A small laser sensor watches a coil from a fixed spot above a machine's deck, and this part holds it there. The 6 mm deck has two 5.5 mm holes, 16 mm apart, for screws from below. The sensor's holder has its back 16.5 mm in front of the line through those holes, at a height of 139 mm. It has two M3 threads in that back, 7 mm left and 1 mm right of the middle between the deck holes. Sensor and holder weigh little, but hands reach past them to change trays, and a knock of 50 N must not shift the aim. One goes into each machine, 40 a year.

A knock decides the section, since the sensor weighs next to nothing. A solid 33 mm square bar of 6061 bends 50 × 139³ / (3 × 69,000 × 91,000), which is under 0.01 mm at the sensor's height. Its half width also brings the front face to the holder's back without a spacer.

The bar is sawn to 178 mm. Its long edges are chamfered by 4 mm and the top by 3 mm, because hands pass close by.

Two M5 threads, 13 mm deep, take the screws from under the deck, so there is no foot to take up room on top.

The holder is screwed on from behind, through the whole post. The heads sit 4 mm deep in the rear face and leave 29 mm under them, so M3 x 35 screws reach 6 mm into the holder.

The model, in build123d:

```python
"""Sensor post."""

from build123d import *

CLEAR = {3: 3.4, 4: 4.5, 5: 5.5, 6: 6.6, 8: 9, 10: 11}
SINK = {3: 6, 4: 8, 5: 10, 6: 11, 8: 15, 10: 18}
DECK_Z = 770
SENSOR_POST, SENSOR_X, SENSOR_Y, SENSOR_Z = (33, 33, 178), 257.5, -6, 909
X, Y, Z = Vector(1, 0, 0), Vector(0, 1, 0), Vector(0, 0, 1)
UP = (Align.CENTER, Align.CENTER, Align.MIN)


def seat(at, out, across=None):
    """A place on a face, with its z pointing out of the face."""
    return Location(Plane(at, x_dir=across or (Z if abs(out.X) else X), z_dir=out))


def on_y(y, points, way):
    return [seat((x, y, z), Y * way) for x, z in points]


def on_z(z, points, way=1):
    return [seat((x, y, z), Z * way) for x, y in points]


def raised(places, by, frame=Location()):
    return [frame * place * Pos(0, 0, by) for place in places]


def turned(profile, place=Location()):
    """The solid of revolution of (radius, height) points."""
    return place * Solid.revolve(Face(Wire.make_polygon([(r, 0, z) for r, z in profile])), 360, Axis.Z)


def rod(start, end, d):
    run = Vector(end) - Vector(start)
    return Solid.make_cylinder(d / 2, run.length, Plane(start, z_dir=run))


def drilled(places, d, depth, above=0.0):
    return [place * rod((0, 0, -depth), (0, 0, above), d) for place in places]


def sunk(places, m, depth, head):
    """Clearance holes for cap screws whose heads bear so far below the face."""
    return [turned([(0, -depth), (CLEAR[m] / 2, -depth), (CLEAR[m] / 2, -head), (SINK[m] / 2, -head), (SINK[m] / 2, 0), (0, 0)], place) for place in places]


def cut(*tools):
    for tool in tools:
        add(tool, mode=Mode.SUBTRACT)


def shifted(points, x, y):
    return [(x + u, y + v) for u, v in points]


DECK_FROM_BELOW = shifted([(-8, 0), (8, 0)], SENSOR_X, SENSOR_Y)
HOLDER_TAPS, HOLDER_SINK = on_y(0, [(-7, 0), (1, 0)], 1), 4  # screwed from behind the post

with BuildPart() as post:
    Box(*SENSOR_POST, align=UP)
    chamfer(post.edges().filter_by(Axis.Z), 4)
    chamfer(post.edges().group_by(Axis.Z)[-1], 3)
    cut(drilled(on_z(0, shifted(DECK_FROM_BELOW, -SENSOR_X, -SENSOR_Y), -1), 5, 13)
        + sunk(raised(HOLDER_TAPS, SENSOR_POST[1], Pos(0, -SENSOR_POST[1] / 2, SENSOR_Z - DECK_Z)), 3, SENSOR_POST[1], HOLDER_SINK))

result = post.part
```
